- Job: holds the top edge of a removable sheet cover against the side of a machine's hood. The cover weighs about 5 kg and stands on a ledge below, so the part carries no weight. M6 knobs hold the cover there, two up through the ledge and two at its rear end; they are undone before it is lifted.
- Datum: the hood's outer face, and the lower edge of the cover's lip when fitted. The lip hangs parallel to the hood, 0.6 to 1.8 mm from it, and is 17 mm deep.
- The cover is lifted by no more than 10 mm and then pulled straight off. It must find its way back without being watched.
- The cover's roof lies about 12 mm above the datum, 9 mm out from the hood.
- Load: 100 N outward on each part, from shaking and hands.
- Outdoors, with slurry and hosing.
- Two per cover, two covers: 1,200 a year.

The lip needs a pocket that is open at the top and closes on it as it drops. A strip with one bend does that. Its 14 mm foot lies on the hood and is welded there. Above the foot it leans out by 9 mm over a rise of 12, which makes a funnel for the lip.

The tip stands 8 mm above the lip's lower edge, so lifting the cover by 9 mm frees it. Fitted, the lip hangs clear of the slope by about 1 mm, and the weight stays on the ledge. An outward pull of 100 N drives the lip up the slope with as much as 100 × 9 / 12 = 75 N, so 150 N on two hooks, against 50 N of weight. The hooks therefore hold only while the knobs through the ledge are tight.

I cut it by laser from 2 mm DC01, 60 mm long, and bend it to a 2 mm inner radius. With 100 N outward and the lip's 75 N downward at the tip, 12 mm above the bend and 9 mm out from it, the stress is (1,200 + 675) / (60 × 2² / 6) = 47 MPa. It is powder coated together with the hood panel, after welding.

The model, in FreeCAD:

```python
"""Box hook. x runs outward from the hood's outer face; z is the height above the ground, where the fitted lip's lower edge lies at 928."""

from math import atan2, cos, sin, tan

import FreeCAD as App
import Part
from FreeCAD import Vector

PANEL = 2
HOOK_Z = (910, 924, 936)
HOOK_L = 60
HOOK_REACH = 9

foot, knee, tip = HOOK_Z
y = -HOOK_L / 2
r = PANEL  # inside of the bend
lean = atan2(HOOK_REACH, tip - knee)

# The bend's centre, and the directions from it to the start, middle and end of the bend
centre = Vector(r + PANEL, y, knee - (r + PANEL) * tan(lean / 2))
low = Vector(-1, 0, 0)
mid = Vector(-cos(lean / 2), 0, sin(lean / 2))
high = Vector(-cos(lean), 0, sin(lean))

# The section of a bent sheet: one face runs through the points, the metal lies inside the bend
near_foot = Vector(0, y, foot)
near_tip = Vector(HOOK_REACH, y, tip)
far_foot = near_foot - low * PANEL
far_tip = near_tip - high * PANEL

near_low, near_mid, near_high = [centre + d * (r + PANEL) for d in (low, mid, high)]
far_low, far_mid, far_high = [centre + d * r for d in (low, mid, high)]

section = Part.Wire([
    Part.LineSegment(near_foot, near_low).toShape(),
    Part.Arc(near_low, near_mid, near_high).toShape(),
    Part.LineSegment(near_high, near_tip).toShape(),
    Part.LineSegment(near_tip, far_tip).toShape(),
    Part.LineSegment(far_tip, far_high).toShape(),
    Part.Arc(far_high, far_mid, far_low).toShape(),
    Part.LineSegment(far_low, far_foot).toShape(),
    Part.LineSegment(far_foot, near_foot).toShape(),
])
hook = Part.Face(section).extrude(Vector(0, HOOK_L, 0))

result = hook
Part.show(result)
```
